Inside the robot's head, a 3 mm aluminium plate carries the turning camera above a 4 mm aluminium deck. Four supports hold it there, and you design the support; 480 a year.

Datum: the deck's top. The plate's underside lies 212 mm above it. The supports stand in a rectangle of 247 × 124 mm. Deck and plate each have a 5.5 mm hole on every support's axis, and M5 × 12 screws come from below and from above. Cables and boards fill the room between, so keep within 12 mm of the axis.

The worst load is someone pushing the camera until the robot is about to tip: 57 N sideways on the top of each support. The space is dry, but damp air gets in. The plate is taken off for repairs.

57 N at 212 mm bends the support with at most 12 N m. A solid bar of 16 mm has a section modulus of 402 mm³, so the stress is 30 MPa, a small part of what 6061-T6 bears. The diameter also gives each end a broad ring round the 5.5 mm hole, so the support stands square and the plate does not tilt.

Both ends are tapped M5 with 11 mm of full thread. Through the 4 mm deck a 12 mm screw enters by 8 mm, and through the 3 mm plate by 9, so it clamps before it reaches the thread's end.

It is turned from round bar and cut to 212 mm, and since all four have the same length the plate lies level. The edges have 0.5 mm chamfers. Aluminium needs no coating here.

The part in CadQuery (millimetres):

```python
"""Pillar."""

import cadquery as cq

HEAD_DECK_Z = 869
DECK_T = 4
PAN_PLATE_Z = 1085
PILLAR_D = 16

PITCH = {2: 0.4, 3: 0.5, 4: 0.7, 5: 0.8, 6: 1, 8: 1.25, 10: 1.5, 16: 2, 22: 1.5}
DRILL_POINT = 0.3


def tapped(d, deep):
    """Blind tapped hole: the thread, three pitches of core hole, and the drill's point."""
    core, end = d - PITCH[d], deep + 3 * PITCH[d]
    return (
        cq.Workplane("XZ")
        .polyline([(0, 0.5), (d / 2, 0.5), (d / 2, -deep), (core / 2, -deep), (core / 2, -end), (0, -end - DRILL_POINT * core)])
        .close()
        .revolve(360, (0, 0, 0), (0, 1, 0))
    )


DECK_TOP = HEAD_DECK_Z + DECK_T
PILLAR_L, PILLAR_THREAD = PAN_PLATE_Z - DECK_TOP, 11


def make_pillar():
    hole = tapped(5, PILLAR_THREAD)
    return (
        cq.Workplane("XY")
        .circle(PILLAR_D / 2)
        .extrude(PILLAR_L)
        .edges("%CIRCLE")
        .chamfer(0.5)
        .cut(hole.rotate((0, 0, 0), (1, 0, 0), 180))
        .cut(hole.translate((0, 0, PILLAR_L)))
    )


result = make_pillar()
```
